A 10 mm wide aluminium pivot block swings a model aircraft's wheel leg up and down, and needs a bearing at each end of its 5.5 mm through bore. It runs on a fixed, hardened pin of 3.95 mm. The frame walls stand 13.4 mm apart, and the block must stay centred between them without rubbing. Each bearing takes 143 N in a skid and makes slow quarter turns, greased, outdoors. Beside the block, a sliding cross pin passes with its near side 4.3 mm from the hinge axis. With two to a unit, 2,400 are needed yearly.

I make a flanged bush, so one piece carries the radial load and also keeps the block off the wall. Free-cutting brass C360 runs well on a hard pin and turns quickly from bar.

The seat is 5.53 mm, a 0.03 mm press in the block, and reaches 3.5 mm in. Pressing closes the 4.0 mm bore by about 0.02 mm, so 0.03 mm of clearance is left on the pin.

The collar is 1.6 mm thick. Two collars and the block make 13.2 mm, which leaves 0.2 mm of side play. At 8 mm across, the collar passes the sliding cross pin with 0.3 mm to spare; 9 mm would hit it.

The bore also runs through the collar, so about 4.8 mm bears after the chamfer: 143 / (3.98 x 4.8) = 7.5 MPa, which is light for greased brass.

The model, in CadQuery:

```python
"""Pivot bush. The collar stands on z = 0 and keeps the block off the frame."""

import cadquery as cq

LEAD_IN = 0.3
EDGE_BREAK = 0.2
COLLAR_D, COLLAR_L = 8, 1.6
BUSH_SEAT_D, BUSH_L, BUSH_BORE = 5.5, 3.5, 4
BUSH_PRESS = 0.03  # closes the bore by about 0.02

result = (
    cq.Workplane("XY")
    .circle(COLLAR_D / 2)
    .extrude(COLLAR_L)
    .faces("<Z")
    .edges()
    .chamfer(EDGE_BREAK)
    .union(
        cq.Workplane("XY")
        .circle((BUSH_SEAT_D + BUSH_PRESS) / 2)
        .extrude(COLLAR_L + BUSH_L)
        .faces(">Z")
        .edges()
        .chamfer(LEAD_IN)
    )
    .cut(cq.Workplane("XY").circle(BUSH_BORE / 2).extrude(COLLAR_L + BUSH_L))
    .faces("<Z")
    .edges(cq.selectors.RadiusNthSelector(0))
    .chamfer(LEAD_IN)
)
```
